The bracket hangs a spray gun beside a robot's tool flange. z = 0 is the tool face, z positive toward the robot; x runs along the gun from the flange's axis.

- Flange: four M6 threads on a 50 mm circle at 45°, a 6 mm pin at x = -25, and a separate centring boss with a 16 mm shank, 7 mm long, on the axis.
- Gun clamp: stands on a face at z = -95, with two M5 threads at x = 183, y = ±12.
- Paint regulator: hangs below that face, with two M5 threads at x = 140, y = ±11.5.
- M5 screws for a hose clip at x = 75, y = 10.3, and for an earth lead at x = 115, y = 21.
- The gun's rear end is at x = 125, z = -42; its paint filter hangs down from x = 231 onward.
- Load: 120 N at x = 200, from a sudden stop.
- Painters handle it; 200 a year.

Flange face and clamp face are parallel and 95 mm apart, so one strip with two bends joins them. A welded bracket would need truing after the heat; this one is laser-cut from 8 mm 5052, which bends well, and folded at a 12 mm inside radius.

The strip is 56 mm wide. Its weakest section crosses two flange screws, where 56 - 13.2 = 42.8 mm remains: 120 × 182 / (42.8 × 8² / 6) = 48 MPa, well below the alloy's yield.

The upright stands at x = 48 to 56, between the flange screws and the gun's rear end. The lower leg ends at x = 203, short of the paint filter.

All holes except the boss's are smaller than the plate is thick, too small to cut cleanly by laser. They are drilled in a jig after bending, so the bends' scatter doesn't shift them along the gun. The boss is pressed in, and a laser-cut hole is too rough for that: its hole is cut undersize and reamed to 16 mm in the same jig, as the pin's is to 6 mm. Rounded corners and tumbling make it safe to handle.

CAD program (CadQuery, mm):

```python
"""Gun bracket."""

import cadquery as cq

CLEARANCE = {3: 3.4, 4: 4.5, 5: 5.5, 6: 6.6, 8: 9}
ISO_PCD = 50
ISO_PIN = 6
BRACKET_T, BRACKET_W, BRACKET_BEND, BRACKET_CORNER = 8, 56, 12, 8
BRACKET_BACK, BRACKET_LEG, BRACKET_DROP, BRACKET_END = -36, 48, 95, 203
GUN_BODY = (193, 255)
CLAMP_L = 30
LEDGE_L = 5
CLAMP_X = GUN_BODY[0] + LEDGE_L - CLAMP_L / 2
BOSS = dict(shank=16)  # centres the bracket in the tool flange's recess
EARTH_STUD = (115, 21)
CLAMP_FEET = 12
REGULATOR_X = 140
REGULATOR_SCREWS = 11.5
P_CLIP = dict(x=75, screw=15.5)  # takes the hoses' pull off the fittings
HOSE_BUNDLE = [(8, -5.2), (8, 5.2), (15, 0)]  # three hoses' places in their clip; the first one's -5.2 is also the y of the clip's middle


def make_gun_bracket():
    t, leg, drop = BRACKET_T, BRACKET_LEG, BRACKET_DROP
    inner, outer = BRACKET_BEND, BRACKET_BEND + t
    bracket = (
        cq.Workplane("XZ")
        .moveTo(BRACKET_BACK, 0)
        .lineTo(leg + t - outer, 0)
        .tangentArcPoint((leg + t, -outer), relative=False)
        .lineTo(leg + t, -drop + inner)
        .tangentArcPoint((leg + t + inner, -drop), relative=False)
        .lineTo(BRACKET_END, -drop)
        .lineTo(BRACKET_END, -drop - t)
        .lineTo(leg + outer, -drop - t)
        .tangentArcPoint((leg, -drop - t + outer), relative=False)
        .lineTo(leg, -t - inner)
        .tangentArcPoint((leg - inner, -t), relative=False)
        .lineTo(BRACKET_BACK, -t)
        .close()
        .extrude(BRACKET_W / 2, both=True)
    )
    bracket = bracket.edges("|Z").edges("<X or >X").fillet(BRACKET_CORNER)

    clamp = [(CLAMP_X, y) for y in (-CLAMP_FEET, CLAMP_FEET)]
    regulator = [(REGULATOR_X, y) for y in (-REGULATOR_SCREWS, REGULATOR_SCREWS)]
    tapped = [(P_CLIP["x"], HOSE_BUNDLE[0][1] + P_CLIP["screw"]), EARTH_STUD]
    return (
        bracket.copyWorkplane(cq.Workplane("XY"))
        .polarArray(ISO_PCD / 2, 45, 360, 4)
        .hole(CLEARANCE[6])
        .pushPoints(clamp + regulator)
        .hole(CLEARANCE[5])
        .pushPoints(tapped)
        .hole(5)
        .pushPoints([(-ISO_PCD / 2, 0)])
        .hole(ISO_PIN)
        .pushPoints([(0, 0)])
        .hole(BOSS["shank"])
    )


result = make_gun_bracket()
```
